- Shears a line of up to 38 mm against the rim of a round throat, under sea water.
- Distances run forward from the floor of the rod's slot, with the blade back; heights from the axis.
- Rod slot: 13 mm wide, 35 high. Cross pin, 19.95 mm, at 25.
- Up to 30, everything must fit a 51 mm round opening.
- Track: 13 mm wide, ±38 high. One side is the throat plate's flat face; on the other, lips cover heights 28 to 38.
- The lower track stops at 108 and resumes at 163. The line enters through that gap, which must be clear with the blade back.
- Throat's front wall at 182.5; stroke 100.
- Push 163 kN; pull 143 kN if scrap jams it.
- 20 a year, resharpened and replaced on deck.

The edge must pass the throat's front wall within 100 mm of stroke. Its deepest point is at 84.5 mm, so it ends 2 mm past. A crescent of 40 mm radius draws the line toward the axis.

The face toward the throat is flat. The other is ground at 60 degrees for the first 3 mm, which keeps the edge stout, then milled back at 45.

The lower track has a 55 mm gap. The strips under the lips therefore stay at the full 12.8 mm and run 76 mm long, so they bridge it. Ramps and tapers on their ends lead them in.

The tang's end takes the push. Its 20.5 mm hole is loose on the pin, which only pulls. A jam puts 143,000 / 334 = 428 MPa beside that hole, where tapers and chamfers take 5 mm² of the section.

O1 is milled soft, hardened to 56 HRC and ground on both faces and the edge.

The model, in CadQuery:

```python
"""Blade. Crescent shear blade between two runners, flat toward the throat plate and bevelled twice on the other face.

Forward is -X, and the floor of the rod's slot lies at x = -20. Y is height from the axis, and z = 0 is the flat face.
"""

from math import radians, tan
import cadquery as cq

LEAD_IN = 0.5
CHAMFER = 1
SLOT_FLOOR = -20
PIN_X = -45
CHANNEL_HALF = 38
LIP_H = 10
LIP_EDGE = CHANNEL_HALF - LIP_H
BLADE_T, BLADE_H = 12.8, 75.7
HORN_X, EDGE_X, EDGE_R = -128, -104.5, 40
EDGE_CENTRE = EDGE_X - EDGE_R
EDGE_T, EDGE_ANGLE, BEVEL_ANGLE = 3, 60, 45
BLADE_REAR, TANG_H, TANG_R, TANG_HOLE = -52, 47, 6.5, 20.5
RUNNER_R = 4
SCOOP_L, SCOOP_H = 9, 5.5  # runs on from the crescent to a blunt nose
RAMP_L, RAMP_H = 5, 1.5  # lead-in on a runner's outer edge, half as large at its heel
TAPER_L, TAPER_ANGLE = 2, 30  # lead-in on both faces of noses, heels and tang
TAPER_H = TAPER_L * tan(radians(TAPER_ANGLE))


def blade_outline():
    """Runners, heels and tang, with a plain notch where the crescent is cut."""
    edge = BLADE_H / 2
    half = [(HORN_X + SCOOP_L, LIP_EDGE), (HORN_X, LIP_EDGE + SCOOP_H), (HORN_X, edge - RAMP_H), (HORN_X + RAMP_L, edge),
            (BLADE_REAR - RAMP_L / 2, edge), (BLADE_REAR, edge - RAMP_H / 2), (BLADE_REAR, TANG_H / 2), (SLOT_FLOOR, TANG_H / 2)]
    points = [(x, -y) for x, y in half] + half[::-1]
    tang_corners = cq.selectors.BoxSelector((BLADE_REAR - 1, -TANG_H / 2 - 1, -1), (BLADE_REAR + 1, TANG_H / 2 + 1, 1))
    return cq.Sketch().polygon(points + points[:1]).vertices(tang_corners).fillet(TANG_R).reset()


HEEL_R = EDGE_R + EDGE_T / tan(radians(EDGE_ANGLE))  # where the ground edge meets the milled bevel


def bevel_radius(angle, z):
    return HEEL_R + (z - EDGE_T) / tan(radians(angle))


BEVEL_R = bevel_radius(BEVEL_ANGLE, BLADE_T)


def bevel_room(angle):
    """What one bevel takes from the blade: a cone about the edge's centre, between the runners and blended into them."""
    low, high = -RUNNER_R, BLADE_T + RUNNER_R
    between_runners = cq.Workplane(origin=(EDGE_CENTRE, 0, 0)).box(
        2 * BEVEL_R, 2 * LIP_EDGE, 4 * high, centered=(False, True, True))
    return (
        cq.Workplane("YZ", origin=(EDGE_CENTRE, 0, 0))
        .polyline([(0, low), (bevel_radius(angle, low), low), (bevel_radius(angle, high), high), (0, high)])
        .close()
        .revolve(360, (0, 0, 0), (0, 1, 0))
        .intersect(between_runners)
        .edges()
        .filter(lambda edge: edge.geomType() == "HYPERBOLA")
        .fillet(RUNNER_R)
    )


outline, bevels = blade_outline(), [bevel_room(EDGE_ANGLE), bevel_room(BEVEL_ANGLE)]
blade = (
    cq.Workplane("XY")
    .placeSketch(outline)
    .extrude(BLADE_T)
    .faces("|Z")
    .edges()
    .filter(lambda edge: edge.Center().x > BLADE_REAR - LEAD_IN)
    .chamfer(TAPER_H, TAPER_L)
)
for z in (0, BLADE_T):
    blade = blade.cut(
        cq.Workplane("XZ", origin=(HORN_X, 0, z))
        .polyline([(TAPER_L, 0), (0, TAPER_H), (-TAPER_L, 0), (0, -TAPER_H)])
        .close()
        .extrude(BLADE_H, both=True)
    )
for bevel in bevels:
    blade = blade.cut(bevel)
blade = blade.cut(  # clears the roots of the track
    cq.Workplane("YZ", origin=(HORN_X, 0, BLADE_T))
    .pushPoints([(side * BLADE_H / 2, 0) for side in (1, -1)])
    .polygon(4, 2 * CHAMFER)
    .extrude(SLOT_FLOOR - HORN_X, both=True)
)
for plane, z in (("XY", BLADE_T), ("YX", 0)):
    blade = (
        blade.copyWorkplane(cq.Workplane(plane, origin=(PIN_X, 0, z)))
        .pushPoints([(0, 0)])
        .cskHole(TANG_HOLE, TANG_HOLE + 2 * LEAD_IN, 90, depth=BLADE_T / 2)
    )

result = blade
```
